Right-hand upright, looking along the forks, of a forklift's fixed outer mast; the inner mast climbs inside it. Heights are from its foot, which stands on the chassis floor; depths are from its back face.

- The inner mast's foot roller, 107.4 x 32 mm, runs in it from 62 to 1,562 high, its middle 43 deep. An adjustable thrust plug beside it rubs at 20.5 deep. The inner mast's rail passes at 63; its track bar, on which the fixed roller runs, reaches in to 23 deep, 32.3 to 52.3 mm from the roller track's middle, away from the forks.
- A fixed roller's pin, with a 39.9 mm spigot, sits at 1,912, 10.5 mm toward the forks from the roller track's middle.
- Cross ties join the back face at 1,542 to 1,577 and 1,927 to 1,962, and brackets at 197 and 877. Nothing may stand above 1,962.

At full lift both rollers press with 20 kN, in opposite directions; the relief valve allows 28. Indoors, 200 a year.

The foot roller must be guided both fore and aft, so the rail is a channel: 148 x 60 mm with 20 mm walls, in S355, sawn to 1,962. The 108 mm between its flanges gives the roller 0.6 mm of play. The 20 mm web leaves the thrust plug 0.5, and the flange tips stay 3 mm clear of the inner mast's rail. Its track bar clears the web by 3 mm, and the flange away from the forks by 54 - 52.3 = 1.7 mm.

With the rollers 350 mm apart, 28 kN bends the rail with 9.8 kN m / 162 cm³ = 60 MPa. The flange is worse off: 28 kN acts 23 mm from the web, and if only 46 mm of its length shared that, it would see 210 MPa.

The 40 mm hole for the pin is drilled through the web, 10.5 mm off centre toward the forks. The weak spot is the track. At 20 kN the roller presses with about 675 MPa, where S355 first yields near 590, so it will roll in slightly.

CAD program (build123d, mm):

```python
"""Near outer rail."""

import functools
from build123d import *

UP = (0, 0, 1)
HIGH = (Align.CENTER, Align.CENTER, Align.MAX)
PITCH = {3: 0.5, 4: 0.7, 5: 0.8, 6: 1, 8: 1.25, 10: 1.5, 12: 1.75, 16: 2, 20: 2.5}  # ISO metric coarse
STOP_THREAD = 20
BASE_Z = 48
BASE_T = 40
FLOOR_Z = BASE_Z + BASE_T
MAST_TOP = 2050
RAIL_W = 148
RAIL_D = 60
RAIL_T = 20
TOP_ROLLER_SHIFT = 10.5
PIN_HOLE = 40
TOP_ROLLER_Z = 2000


def at(x, y, z, axis=UP, along=None):
    return Plane((x, y, z), x_dir=along, z_dir=axis).location


def holes(points, diameter):
    with Locations(*points):
        Hole(diameter / 2)


def tapped(places, size, depth):
    """Blind threads that run against each place's z; the drill goes three pitches deeper."""
    with Locations(*places):
        Cylinder(size / 2, depth, align=HIGH, mode=Mode.SUBTRACT)
        Cylinder(round(size - PITCH[size], 1) / 2, depth + 3 * PITCH[size], align=HIGH, mode=Mode.SUBTRACT)


def rail(length, pin_z, pin_x=0, stop_bolts=()):
    with BuildPart() as piece:
        with BuildSketch():
            Rectangle(RAIL_W, RAIL_D, align=(Align.CENTER, Align.MIN))
            with Locations((0, RAIL_T)):
                Rectangle(RAIL_W - 2 * RAIL_T, RAIL_D, align=(Align.CENTER, Align.MIN), mode=Mode.SUBTRACT)
        extrude(amount=length)
        holes([at(pin_x, 0, pin_z, (0, 1, 0))], PIN_HOLE)
        if stop_bolts:
            tapped([(x, y, length) for x, y in stop_bolts], 10, STOP_THREAD)
    return piece.part


@functools.cache
def make_near_outer_rail():
    return rail(MAST_TOP - FLOOR_Z, TOP_ROLLER_Z - FLOOR_Z, TOP_ROLLER_SHIFT)


result = make_near_outer_rail()
```
